An air cylinder pulls upward on a bracket at the back of a steel post, 194 mm across with an 8 mm wall. This part lies between bracket and post and keeps the bracket from tearing the wall. Heights are from the post's lower end; angles are from the bracket's centre plane.

- Bracket: a level plate 90 mm wide at 257 to 272 mm, and under it an upright web 20 mm thick, down to 145 mm.
- Load: 12.3 kN upward, 325 mm from the post's axis, on and off with every lift.
- Beside it: a cover on the post begins 38° round on one side, between 45 and 175 mm; rails begin 70 mm to either side of the centre plane, at 285 to 305 mm.
- It is painted with the post and used indoors.
- Needed: 150 a year.

The pull tips the bracket: its top presses into the post and the foot of the web pulls away. With a 10 mm pad the lever is 218 mm, so 12.3 kN gives 2.7 kN·m. Over the 120 mm between plate and web foot, that is about 22 kN on a web end only 20 mm wide. An 8 mm wall shouldn't take that alone.

The pad is S355 plate, 10 mm thick, laser-cut and pressed in a die to the post's curve, as a blank only 114 mm long round the curve is too short for plate rolls. It is 240 mm high and runs 80 mm below the web, where the pull is worst, and 33 mm above the plate.

It wraps 64° of the post. That leaves about 13 mm beside the bracket plate for its weld, and 6° to the cover.

Pad and wall are joined only round the pad's edge, so they don't work as 18 mm of solid metal: the pad takes the web's pull by itself and hands it to the wall along that edge. Taken as a flat strip 108 mm wide and as high, it sees about 165 MPa from 22 kN if its sides are held fast, and 330 MPa if they can turn. That is under S355's 355 MPa, but high for welds loaded with every lift. Their fatigue life must be worked out, with the pad's curve and the wall's give counted in, before the pad is made.

A weld all round would trap air behind the pad, so a 10 mm vent sits 20 mm above its lower edge, clear of the web.

The part in CadQuery (millimetres):

```python
"""Rear pad. Spreads the pull of the rear cylinder over the post's wall; the hole vents it for welding.

The post's axis is Z and the pad's middle faces +Y; z = 0 is the pad's mid-height, 185 mm above the post's lower end.
"""

import cadquery as cq

POST_D = 194
REAR_PAD_T = 10
REAR_PAD_H = 240
REAR_PAD_ARC = 64
REAR_PAD_VENT = 10
REAR_PAD_VENT_AT = -100

pipe_d = POST_D
t = REAR_PAD_T
h = REAR_PAD_H
arc = REAR_PAD_ARC
holes = [REAR_PAD_VENT_AT]
d = REAR_PAD_VENT

plate = (
    cq.Workplane("XZ")
    .center(pipe_d / 2, 0)
    .rect(t, h, centered=(False, True))
    .revolve(arc, (-pipe_d / 2, 0, 0), (-pipe_d / 2, 1, 0))
    .rotate((0, 0, 0), (0, 0, 1), 90 - arc / 2)
)

result = (
    plate.copyWorkplane(cq.Workplane("ZX", origin=(0, pipe_d / 2 + t, 0)))
    .pushPoints([(z, 0) for z in holes])
    .hole(d)
)
```
